A washing drone's 50 V battery slides onto two floating 10 mm contact pins, 22 mm apart, and spray must reach neither pin nor bridge the two. The pins stand in a pocket 42.4 mm wide and 20.4 mm high with round ends; the battery's nose enters that pocket and stops 4 mm short of its floor, and this part, glued to that floor so that it stays when the battery is pulled out, fills what is left. It sees a battery change several times a day between -10 and 40 °C, and 100 are needed a year.

Each pole has to be sealed separately, because a common wet space would join plus and minus. One pad with two holes does that: the foam between the holes is 11.6 mm wide, and 4.8 mm remains above and below each.

I cut it by laser from 6 mm closed-cell EPDM foam; open cells would soak up water and join the poles. The seated battery leaves 4 mm, so the pad is squeezed by a third, enough to follow small errors in how the pack sits.

The outline is 42 x 20 mm with round ends and drops into the pocket with 0.2 mm all round. The holes are 10.4 mm, so the pad slips over the 10 mm pins without dragging on them, and the pins remain free to find their contacts.

The model, in OpenSCAD:

```openscad
// Plug gasket.

$fn = 96;

pack_nose = [42, 20];
pack_seal = 6;
socket_x = 11;
pin_contact = 10;
eps = 0.01;

// The boss round the battery's contacts.
module pack_nose(amount) {
    linear_extrude(amount)
        hull()
            for (s = [1, -1])
                translate([s * (pack_nose[0] - pack_nose[1]) / 2, 0])
                    circle(d = pack_nose[1]);
}

// The pack's nose squeezes it by a third, which seals each pole by itself
difference() {
    pack_nose(pack_seal);
    for (s = [1, -1])
        translate([s * socket_x, 0, -eps])
            cylinder(d = pin_contact + 0.4, h = pack_seal + 2 * eps);
}
```
